Design the front end shield of a servo motor, which bolts it to the machine and carries the front bearing. Distances run back from the mounting face. The machine has a 130 mm spigot bore and four M10 screws on a 165 mm circle, on the diagonals, put in from the motor side. A 25 x 35 x 7 shaft seal starts at 1.5 mm and a 25 x 52 x 15 bearing at 12 mm. A circlip on the shaft, 28.7 mm across and 1.2 mm thick, lies against the bearing's front and is fitted through the seal's bore. Four M5 screws, 31.5 mm from the axis on the vertical and horizontal, hold a cap behind the bearing. The housing meets the shield at 52 mm with a 121 mm register, 5 deep, and four M5 tie bolts arrive on the diagonals at radius 70.5 mm, with their tips at 32 mm. The winding reaches forward to 33.5 mm and out to radius 53.5. The bearing puts in about 650 N radially and 150 N axially, at 95 °C in coolant spray. Stay within 160 mm square; 2,000 a year.

The flange is 12 mm thick and the lugs are heavy, and pressure casting tends to trap gas in such sections. I use a gravity die casting in A356, with all fits turned afterwards.

Behind the 142 mm square flange the body narrows to a 128 mm neck. The tie-bolt lugs reach out to about radius 77, so they start at 39 mm and leave 27 mm for the M10 heads. The tie bolts' tips stand 7 mm out of the lugs, so the gap there is 20 mm; an M10 head and its washer take 12 mm at most. The neck is an undercut, so the die needs two slides. Each lug gives its M5 bolt 13 mm of thread.

The wall between the front recess and the inside is 6 mm. Eight ribs in the recess and four inside tie the hub to the rim against the belt's pull. Lobes on the hub give the cap's screws metal for 14 mm of thread. Between seal and bearing a shoulder with a 31 mm bore stops the seal when it is pressed in.

The part in FreeCAD (millimetres):

```python
"""Flange shield. z = 0 is the mounting face and z points toward the machine, so distances back from the face are negative."""

import math
import FreeCAD as App
import Part
from FreeCAD import Vector

PITCH = {2.5: 0.45, 3: 0.5, 4: 0.7, 5: 0.8, 6: 1, 16: 1.5, 20: 1.5, 23: 1}
TAP_DRILL = {2.5: 2.05, 3: 2.5, 4: 3.3, 5: 4.2, 6: 5, 16: 14.5, 20: 18.5}
DRILL_POINT = 140
LEAD_IN = 0.5
DIAGONALS = (45, 135, 225, 315)
FLANGE_W, FLANGE_D, FLANGE_T = 142, 190, 12
FLANGE_CHAMFER = 2
SPIGOT_D, SPIGOT_H = 130, 3.5
BOLT_CIRCLE, BOLT_HOLE = 165, 12
RECESS_D, RECESS_FLOOR_D, RECESS_Z = 120, 115, -6
HUB_D, HUB_Z = 56, -1
LOBE_D, LOBE_R = 16, 31.5
RIB_W, RIB_Z, LOBE_RIB_Z, RIB_BLEND = 5, -1.5, -3, 2
NECK_D, NECK_Z, NECK_FILLET = 128, -14.2, 2
BACK_FACE_D = 136  # the flange's back is turned from here outward
COLLAR_D, COLLAR_Z = 136, -39
LUG_W, LUG_R = 13, 77
FRONT_SEAT_X = -52  # the shield meets the housing here
FRONT_END_Z = -56  # the end of its spigot
REGISTER_PLAY = 0.01
FRONT_ROOM_D = 115
FRONT_HUB_D, FRONT_HUB_Z = 64, -28.5
INNER_RIB_W, INNER_RIB_Z = 4.5, -21
CAP_THREAD = 14
CAST_STOCK, CAST_DRAFT = 1.5, 2
TIE_R = 70.5
FRONT_REGISTER_D = 121
SEAL = (25, 35, 7)  # bore, outside, width
SEAL_X = -1.5
SEAL_STOP_D, SEAL_STOP_T = 31, 1.5  # the shoulder that the seal is pressed against
FRONT_BEARING, FRONT_BEARING_X = (25, 52, 15), -12  # ISO 15 size 6205
CAP_BORE = 44
X, Y, Z = Vector(1, 0, 0), Vector(0, 1, 0), Vector(0, 0, 1)


def slope(degrees):
    return math.tan(math.radians(degrees))


def ring(shape, radius, first=0):
    """Four copies round the z axis, moved out to that radius."""
    moved = shape.translated(X * radius)
    return [moved.rotated(Vector(0, 0, 0), Z, first + 90 * k) for k in range(4)]


def outline(points, u_dir=X, v_dir=Y):
    """A face through corners (u, v), or (u, v, radius) where the corner is rounded."""
    corners = [u_dir * p[0] + v_dir * p[1] for p in points]
    bends = []  # start, middle and end of each corner
    for i, corner in enumerate(corners):
        radius = points[i][2] if len(points[i]) == 3 else 0
        if not radius:
            bends.append((corner, None, corner))
            continue
        back = (corners[i - 1] - corner).normalize()
        ahead = (corners[(i + 1) % len(corners)] - corner).normalize()
        half = back.getAngle(ahead) / 2
        start = corner + back * (radius / math.tan(half))
        middle = corner + (back + ahead).normalize() * (radius / math.sin(half) - radius)
        end = corner + ahead * (radius / math.tan(half))
        bends.append((start, middle, end))
    edges = []
    for i, (start, middle, end) in enumerate(bends):
        edges.append(Part.LineSegment(bends[i - 1][2], start).toShape())
        if middle is not None:
            edges.append(Part.Arc(start, middle, end).toShape())
    return Part.Face(Part.Wire(edges))


def half_section(*points):
    """Half the section of a round piece, through corners (r, z)."""
    return outline(points, X, Z)


def turned(section):
    return section.revolve(Vector(0, 0, 0), Z, 360)


def drafted(length, width, height, radius=0):
    """A block from z = 0, centred on the z axis, that narrows toward its far end; a negative height goes down."""
    wires = []
    for z, inset in ((0, 0), (height, abs(height) * slope(CAST_DRAFT))):
        u, v, r = length / 2 - inset, width / 2 - inset, max(radius - inset, 0)
        face = outline([(u, v, r), (-u, v, r), (-u, -v, r), (u, -v, r)])
        wires.append(face.OuterWire.translated(Z * z))
    return Part.makeLoft(wires, True, True)


def drilled_depth(d, thread):
    return thread + 2 * PITCH[d]


def tapped_hole(d, thread):
    """A blind tapped hole from z = 0 down, with the drill's run-out and point."""
    core, floor = TAP_DRILL[d] / 2, -drilled_depth(d, thread)
    return turned(half_section((0, 0), (d / 2, 0), (d / 2, -thread), (core, -thread), (core, floor), (0, floor - core / slope(DRILL_POINT / 2))))


def neck_groove(reach):
    """Half the section of the groove round the neck, out to that radius."""
    r, rise = NECK_D / 2, (reach - NECK_D / 2) * slope(CAST_DRAFT)
    return half_section((r, NECK_Z, NECK_FILLET), (reach, NECK_Z + rise), (reach, COLLAR_Z - rise), (r, COLLAR_Z, NECK_FILLET))


def flange_casting():
    """The flange shield as it leaves the gravity die; the seal's bore is cast shut and carries the feeder."""
    s, draft = CAST_STOCK, slope(CAST_DRAFT)
    end, seat, hub_end = FRONT_END_Z - s, FRONT_SEAT_X - s, FRONT_HUB_Z - s
    room, bore = FRONT_ROOM_D / 2, FRONT_BEARING[1] / 2 - s

    width, radius, height = FLANGE_W + 2 * s + 1, FLANGE_D / 2 + s + 0.5, FLANGE_T + 3 * s + 1
    flange = drafted(width, width, height).common(Part.makeCone(radius, radius - height * draft, height))
    flange = flange.translated(Z * (-FLANGE_T - 2 * s - 1))
    flange = flange.cut(Part.makeCylinder(NECK_D / 2, 4 * FLANGE_T, Vector(0, 0, -2 * FLANGE_T)))
    body = turned(half_section(
        (0, HUB_Z + s), (HUB_D / 2, HUB_Z + s), (HUB_D / 2 + 0.5, RECESS_Z, 1.5), (RECESS_FLOOR_D / 2, RECESS_Z, 3),
        (RECESS_D / 2, SPIGOT_H), (RECESS_D / 2 + 0.4, SPIGOT_H + s), (SPIGOT_D / 2 + s, SPIGOT_H + s), (SPIGOT_D / 2 + s + 0.3, 0),
        (COLLAR_D / 2 + 0.4, -FLANGE_T), (COLLAR_D / 2 + 0.4, COLLAR_Z + 3), (COLLAR_D / 2 - 0.3, seat),
        (FRONT_REGISTER_D / 2 + s + 0.2, seat), (FRONT_REGISTER_D / 2 + s, end), (room, end), (room + (end + FLANGE_T) * draft / 2, -FLANGE_T, 4),
        (FRONT_HUB_D / 2 + 0.7, -FLANGE_T, 3), (FRONT_HUB_D / 2, hub_end), (bore, hub_end), (bore - 0.7, FRONT_BEARING_X - s, 2),
        (0, FRONT_BEARING_X - s)))
    # lugs for the tie bolts
    lug = drafted(1.2 * LUG_W + 0.6, LUG_W + 0.6, seat - COLLAR_Z - 3, LUG_W / 3)
    pieces = ring(lug.translated(Z * (COLLAR_Z + 3)), LUG_R - 0.6 * LUG_W, DIAGONALS[0])
    # lobes for the bearing cap's screws, on both sides of the wall
    pieces += ring(Part.makeCone(LOBE_D / 2 + 0.4, LOBE_D / 2 - 0.1, HUB_Z + s - RECESS_Z + 1, Vector(0, 0, RECESS_Z - 1)), LOBE_R)
    pieces += ring(Part.makeCone(LOBE_D / 2 - 2, LOBE_D / 2 - 1.3, -hub_end - FLANGE_T + 1, Vector(0, 0, hub_end)), LOBE_R + 0.5)
    # ribs in the recess: low ones from the lobes, high ones on the diagonals
    rib_from, rib_to = HUB_D / 2 - 3, RECESS_D / 2 + 2
    for first, top in ((0, LOBE_RIB_Z), (DIAGONALS[0], RIB_Z)):
        flank = [(RIB_W + 0.5, RECESS_Z - 0.5), (RIB_W / 2, RECESS_Z + 0.3, RIB_BLEND), (RIB_W / 4 + 0.2, top, 1.2)]
        rib = outline(flank + [(-u, *rest) for u, *rest in reversed(flank)], Y, Z)
        pieces += ring(rib.extrude(X * (rib_to - rib_from)), rib_from, first)
    # ribs inside, from the hub to the neck
    inner_rib = drafted(room - FRONT_HUB_D / 2 + 4, INNER_RIB_W + 0.7, INNER_RIB_Z + FLANGE_T - 1)
    pieces += ring(inner_rib.translated(Z * (-FLANGE_T + 1)), (FRONT_HUB_D / 2 + room) / 2, DIAGONALS[0])
    casting = body.multiFuse([flange] + pieces).removeSplitter()
    return casting.cut(turned(neck_groove(FLANGE_D / 2 + 5)))


FLANGE_FACE = [(SPIGOT_D / 2 - LEAD_IN, SPIGOT_H), (SPIGOT_D / 2, SPIGOT_H - LEAD_IN), (SPIGOT_D / 2, 0), (FLANGE_D / 2 - FLANGE_CHAMFER, 0), (FLANGE_D / 2, -FLANGE_CHAMFER), (FLANGE_D / 2, -FLANGE_T)]
FRONT_REGISTER_R = (FRONT_REGISTER_D - REGISTER_PLAY) / 2
FRONT_REGISTER = [(FRONT_REGISTER_R - LEAD_IN, FRONT_END_Z), (FRONT_REGISTER_R, FRONT_END_Z + LEAD_IN), (FRONT_REGISTER_R, FRONT_SEAT_X)]
SEAL_STOP_Z = SEAL_X - SEAL[2]
FRONT_BORE = [(FRONT_BEARING[1] / 2 + LEAD_IN, FRONT_HUB_Z), (FRONT_BEARING[1] / 2, FRONT_HUB_Z + LEAD_IN), (FRONT_BEARING[1] / 2, FRONT_BEARING_X), (CAP_BORE / 2, FRONT_BEARING_X),
              (CAP_BORE / 2, SEAL_STOP_Z - SEAL_STOP_T), (SEAL_STOP_D / 2, SEAL_STOP_Z - SEAL_STOP_T)]
SEAL_BORE = [(SEAL[1] / 2 + LEAD_IN, HUB_Z), (SEAL[1] / 2, HUB_Z - LEAD_IN), (SEAL[1] / 2, SEAL_STOP_Z), (SEAL_STOP_D / 2, SEAL_STOP_Z)]  # DIN 3760
HUB_FACE_R = LOBE_R + LOBE_D / 2 + 2

far = FLANGE_D / 2 + 5
# all that the lathe leaves
lathe = turned(half_section(
    *FRONT_BORE, *reversed(SEAL_BORE), (HUB_FACE_R, HUB_Z), (HUB_FACE_R, SPIGOT_H), *FLANGE_FACE,
    (BACK_FACE_D / 2, -FLANGE_T), (BACK_FACE_D / 2, NECK_Z - 1), (far, NECK_Z - 1), (far, FRONT_SEAT_X),
    *reversed(FRONT_REGISTER), (HUB_FACE_R, FRONT_END_Z), (HUB_FACE_R, FRONT_HUB_Z)))
shield = flange_casting().common(lathe)
shield = shield.common(Part.makeBox(FLANGE_W, FLANGE_W, FLANGE_D, Vector(-FLANGE_W / 2, -FLANGE_W / 2, -FLANGE_D / 2)))
holes = ring(Part.makeCylinder(BOLT_HOLE / 2, FLANGE_T, Vector(0, 0, -FLANGE_T)), BOLT_CIRCLE / 2, DIAGONALS[0])
holes += ring(Part.makeCylinder(5 / 2, COLLAR_Z - FRONT_SEAT_X, Vector(0, 0, FRONT_SEAT_X)), TIE_R, DIAGONALS[0])  # M5 for the tie bolts
cap_hole = tapped_hole(5, CAP_THREAD).transformed(App.Placement(Vector(0, 0, FRONT_HUB_Z), App.Rotation(X, 180)).toMatrix())
holes += ring(cap_hole, LOBE_R)

result = shield.cut(holes).removeSplitter()
Part.show(result)
```
